Please design the fixed axle for the lower rollers of a rubber-track unit. The roller turns; the axle doesn't.

Measured from the roller's middle along the axis, on both sides:
- a 6305 bearing (25 × 62 × 17) from 24 to 41 mm, its outer ring pressed into the roller;
- a spacer sleeve, 25.05 mm bore, from 41 to 62 mm;
- a side plate from 62 mm outward, 8 mm thick on one side and 5 mm on the other, each with a 13.5 mm hole for an M12 × 25 screw.

The worst load is 10 kN radially, when half the machine lands on one roller. Seals keep most of the mud out. The rollers must come off in the field with ordinary spanners. We build 640 a year.

Only the outer rings are pressed, so the inner rings can slide onto ground 25 g6 journals and come off without a puller. Between them a 32 mm shoulder, 48 mm long, sets their spacing and stays below the inner ring's outside diameter.

The axle is 124 mm long, exactly the gap between the plates, and tapped M12 × 24 deep at both ends. The screws clamp the plates onto its end faces. Sleeves and inner rings are held between them but not surely squeezed, since a 6305 may be up to 0.12 mm narrower than 17 mm; on an axle that stands still, the sliding fit allows that. Friction passes the load on: a class 8.8 screw at 40 kN × 0.15 holds 6 kN, against 5 kN per end. They must therefore be tightened to torque.

Bending is 5 kN × 29.5 mm = 148 N m at the bearing. On 25 mm with the tapping hole inside this gives about 99 MPa, which plain C45 carries. It is turned from bar, the journals are ground, and phosphate protects it.

The corner between each journal and the shoulder has a 0.8 mm radius. A grinding wheel can't make a sharp one, which would also be a notch where the bending is greatest. The bearing's own corner of at least 1.1 mm clears the radius, so the inner ring still seats on the shoulder.

The part in build123d (millimetres):

```python
"""Axle."""

import math
from build123d import *

PLATE_X = 62
BEARING_BORE = 25
BEARING_X = 24
AXLE_D = 32
PITCH = {3: 0.5, 4: 0.7, 5: 0.8, 6: 1, 8: 1.25, 10: 1.5, 12: 1.75, 16: 2}


def outline(points, r=0, mode=Mode.ADD):
    """A polygon in the open sketch. Corners take radius r, or the third number of their point."""
    corners = [Vector(*p[:2]) for p in points]
    radii = [p[2] if len(p) > 2 else r for p in points]
    if sum(a.cross(b).Z for a, b in zip(corners, corners[1:] + corners[:1])) < 0:
        corners, radii = corners[::-1], radii[::-1]
    runs, edges = [], []
    for k, (p, radius) in enumerate(zip(corners, radii)):
        back, on = (corners[k - 1] - p).normalized(), (corners[(k + 1) % len(corners)] - p).normalized()
        half = math.radians(back.get_angle(on)) / 2
        runs.append((p + back * (radius / math.tan(half)), p + (back + on).normalized() * (radius / math.sin(half) - radius), p + on * (radius / math.tan(half))))
    for run, following, radius in zip(runs, runs[1:] + runs[:1], radii):
        edges += [Edge.make_three_point_arc(*run)] if radius else []
        edges += [Edge.make_line(run[2], following[0])] if (run[2] - following[0]).length > 1e-6 else []
    add(Face(Wire(edges)), mode=mode)


def turned(profile, mode=Mode.ADD):
    """A profile of (diameter, z), revolved about z. A third number is the radius of that corner."""
    with BuildSketch(Plane.XZ) as section:
        outline([(d / 2, z, *r) for d, z, *r in profile])
    revolve(section.sketch, Axis.Z, mode=mode)


def tapped_hole(d, z, way, depth, pitch=None):
    """The profile of a blind tapped hole on the axis, from its mouth at z."""
    pitch = pitch or PITCH[d]
    floor = depth + 3 * pitch
    return [(d, z), (d, z + way * depth), (d - pitch, z + way * depth), (d - pitch, z + way * floor), (0, z + way * (floor + 0.3 * (d - pitch)))]


JOURNAL = BEARING_BORE - 0.014  # g6: the axle stands still, so only the outer rings are pressed
CORNER_R = 0.8  # between journal and shoulder; the bearing's own corner is at least 1.1

half = [(AXLE_D, BEARING_X), (JOURNAL, BEARING_X, CORNER_R), (JOURNAL, PLATE_X - 1), (BEARING_BORE - 2, PLATE_X), *tapped_hole(12, PLATE_X, -1, 24)]
with BuildPart() as part:
    turned(half + [(d, -z, *r) for d, z, *r in reversed(half)])

result = part.part
```
